An upright plate that runs front to rear in the pelvis of a hopping robot and holds the inner bearing of one hip. Sizes are from the hip axis, y to the rear, z up.

- Bearing 26 mm outside, 5 mm wide, entering from the leg's side; 200 N upward in a landing.
- Cross plates at y = ±110.5: M3 at z = ±10, a 3 mm dowel at z = 0.
- Bars, M3 at y = ±120 and ±132: one rests on it at z = 66.5, one at z = −21.5, screwed from below.
- Two 30 mm motors pass through at y = ±86, z = 4.5. Each shifts 1 mm outward and 3 mm inward. To come out it rises 32 mm, under the upper bar's arm, and then slides out lengthwise.
- Mast: M3 at y = ±40, z = 42 and 58.
- Two 9 mm stop bars with 6 mm ends, on either hip at (40.5, −18.2) and (−49.4, 1.5).
- Sensor bracket: M3 at (−38, ±5), 3 mm dowels at (−38, ±10.5) on the left hip; on the right hip at y = 38.
- Two a year, one for each hip; a single pattern is wanted.

Everything lies in one plane, so this is a flat plate, laser-cut from 6 mm 6061-T6, with the bearing seat bored and the holes for dowels and stop bars reamed afterwards. Six millimetres take the 5 mm bearing and leave a 1 mm lip behind it. They also leave 1.5 mm of metal on each side of the M3 threads in the edges.

The motor slots are 35 mm wide: 30 for the motor, 4 for its shift and 0.5 clear on each side. They are open at the top. The upper cross-plate thread at each end runs through into the slot.

Under a slot 20.5 mm of depth remains. With 100 N at each end, the moment at the slot's inner edge is 100 × 43 = 4.3 N m, or about 10 MPa, so there is room for windows that save weight. Arms 10 mm deep below and 12.5 mm above reach out to the bars.

Slots and stop holes are mirrored front to rear, so one pattern serves either hip: the right hip's plate is the left one turned half round.

CAD program (FreeCAD, mm):

```python
"""Spine plate. Runs from front to back: its arms carry the bars, its middle the inner hip bearing and a mast.
Drawn for the left hip: x counts along the hip axis from the robot's middle, and the leg is toward +x."""

import math
import FreeCAD as App
import Part
from FreeCAD import Vector

HIP_RANGE = (-30, 60)
PITCH = {2: 0.4, 3: 0.5, 4: 0.7, 5: 0.8, 6: 1.0}
CLEAR = {2: 2.4, 3: 3.4, 4: 4.5, 6: 6.6}
LEAD_IN = 0.4
PRESS = 0.02
RING_PRESS = 0.01
PEG, PEG_L = 3, 10  # the small dowel that locates one piece on another
PEG_GRIP = PEG - PRESS
HIP_BEARING = (17, 26, 5)  # 6803
HIP_SEAT = round(HIP_BEARING[1] - RING_PRESS, 2)
CAN_D = 30
CAGE_Y = 143
POST_T = 4
IN_Y = CAGE_Y - POST_T
TRUSS_U = 30
BAR_T = 5
LOW_BAR_Z = -19
MID_BAR_Z = 69
BAR_SCREW_Y = (-132, -120)
TRUSS_T, TRUSS_SCREW_Z = 5, 10
TRUSS_IN = CAGE_Y - TRUSS_U - TRUSS_T / 2  # the inner face of a cross plate
SPINE_X = 22
PELVIS_T = 6
ARM_UNDER = 10
ARM_OVER = 12.5
MAST_SCREWS = [(y, z) for y in (-40, 40) for z in (42, 58)]
CENTRES, MOTOR_RISE = 86.2, 3  # from the hip axis to a motor's axis, and the slope of that line in degrees
MOTOR_Y, MOTOR_Z = -CENTRES * math.cos(math.radians(MOTOR_RISE)), CENTRES * math.sin(math.radians(MOTOR_RISE))
BELT_SET = (-1, 3)  # a motor's shift from there: outward and inward
BUFFER = (20, 8.5, 25)
BUFFER_Z = (-36, -42)
STOP_HOLE = 6
BLOCK_Y = 16
BRACKET_SCREWS = [(-5, 38), (5, 38)]
BRACKET_PEGS = [(-10.5, 38), (10.5, 38)]
X, Y, Z = Vector(1, 0, 0), Vector(0, 1, 0), Vector(0, 0, 1)


def swung(point, degrees):
    """A point (y, z) turned about the x axis."""
    p = App.Rotation(X, degrees).multVec(Vector(0, *point))
    return p.y, p.z


def rounded(corners):
    """The face within corners (y, z) or (y, z, radius)."""
    points, edges, ends = [Vector(SPINE_X, c[0], c[1]) for c in corners], [], []
    for k, (corner, p) in enumerate(zip(corners, points)):
        a, b = (points[k - 1] - p).normalize(), (points[(k + 1) % len(points)] - p).normalize()
        r, half = corner[2] if len(corner) > 2 else 0, a.getAngle(b) / 2
        middle = p + (a + b).normalize() * (r / math.sin(half) - r) if r else None
        ends.append((p + a * (r / math.tan(half)), middle, p + b * (r / math.tan(half))))
    for k, (start, middle, end) in enumerate(ends):
        if (start - ends[k - 1][2]).Length > 1e-6:
            edges.append(Part.LineSegment(ends[k - 1][2], start).toShape())
        if middle:
            edges.append(Part.Arc(start, middle, end).toShape())
    return Part.Face(Part.Wire(edges))


def outline(corners):
    return rounded(corners).extrude(X * PELVIS_T)


def span(u0, u1, v0, v1, r=0):
    return outline([(u0, v0, r), (u1, v0, r), (u1, v1, r), (u0, v1, r)])


def mirrored(half):
    """A whole outline from its half at y > 0."""
    return half + [(-c[0], *c[1:]) for c in reversed(half)]


def holes(points, way, d, depth):
    return [Part.makeCylinder(d / 2, depth, p, way) for p in points]


def discs(centres, d):
    return holes([Vector(SPINE_X, y, z) for y, z in centres], X, d, PELVIS_T)


def tapped(points, way, m, depth):
    """Blind threads, with the tap drill three pitches deeper."""
    return holes(points, way, m, depth) + holes(points, way, m - PITCH[m], depth + 3 * PITCH[m])


def countersink(points, way, d, size=LEAD_IN):
    return [Part.makeCone(d / 2 + size, d / 2, size, p, way) for p in points]


def seats(points, way, d, depth):
    """Bores that fit, with their lead-ins."""
    return holes(points, way, d, depth) + countersink(points, way, d)


HIP_STOPS = [swung((s * (BLOCK_Y + BUFFER[0] / 2), z), -angle) for s, z, angle in zip((1, -1), BUFFER_Z, HIP_RANGE)]
STOP_HOLES = [(s * y, z) for y, z in HIP_STOPS for s in (-1, 1)]  # each plate serves either leg
MOTOR_SLOT_R = CAN_D / 2 + 0.5


def motor_slot(r, top, side=1):
    """The slot, open at the top, in which a hip's gearmotor slides and out of which it lifts."""
    front, back = (side * (MOTOR_Y + slide + s * r) for slide, s in zip(BELT_SET, (-1, 1)))
    return outline([(front, MOTOR_Z - r, r), (back, MOTOR_Z - r, r), (back, top), (front, top)])


def plate_end(x, side):
    """Two threads and a dowel's hole for a cross plate; beside a motor's slot the upper thread runs through."""
    low, middle, high = [Vector(x + PELVIS_T / 2, -side * TRUSS_IN, z) for z in (-TRUSS_SCREW_Z, 0, TRUSS_SCREW_Z)]
    return (tapped([low], Y * side, 3, 6)
            + holes([high], Y * side, 3, TRUSS_IN + MOTOR_Y)
            + seats([middle], Y * side, PEG_GRIP, PEG_L - TRUSS_T))


low, top, shelf = LOW_BAR_Z - BAR_T / 2, MID_BAR_Z - BAR_T / 2, 22
plate = outline(mirrored([(IN_Y, low - ARM_UNDER), (IN_Y, low), (TRUSS_IN, low), (TRUSS_IN, shelf), (54, shelf, 12), (54, top - ARM_OVER, 15), (IN_Y, top - ARM_OVER), (IN_Y, top)]))

openings = [span(-30, 30, 26, 56, 8)]
for s in (-1, 1):
    openings.append(motor_slot(MOTOR_SLOT_R, shelf, s))
    openings.append(span(s * 50, s * 64, -25, -9, 5))
openings += discs(MAST_SCREWS, CLEAR[3])
openings += discs([(-v, u) for u, v in BRACKET_SCREWS], 3)
openings += discs([(0, 0)], HIP_BEARING[1] - 2)
plate = plate.cut(openings)

bores = seats([Vector(SPINE_X + PELVIS_T, 0, 0)], -X, HIP_SEAT, HIP_BEARING[2])  # bearing 6803
bores += seats([Vector(SPINE_X + PELVIS_T, y, z) for y, z in STOP_HOLES], -X, STOP_HOLE, PELVIS_T)
bores += seats([Vector(SPINE_X, -v, u) for u, v in BRACKET_PEGS], X, PEG_GRIP, PELVIS_T)
x = SPINE_X + PELVIS_T / 2
for s in (-1, 1):
    bores += plate_end(SPINE_X, s)
    bores += tapped([Vector(x, s * y, top) for y in BAR_SCREW_Y], -Z, 3, 6)
    bores += holes([Vector(x, s * y, low) for y in BAR_SCREW_Y], -Z, CLEAR[3], ARM_UNDER)

result = plate.cut(bores).removeSplitter()
Part.show(result)
```
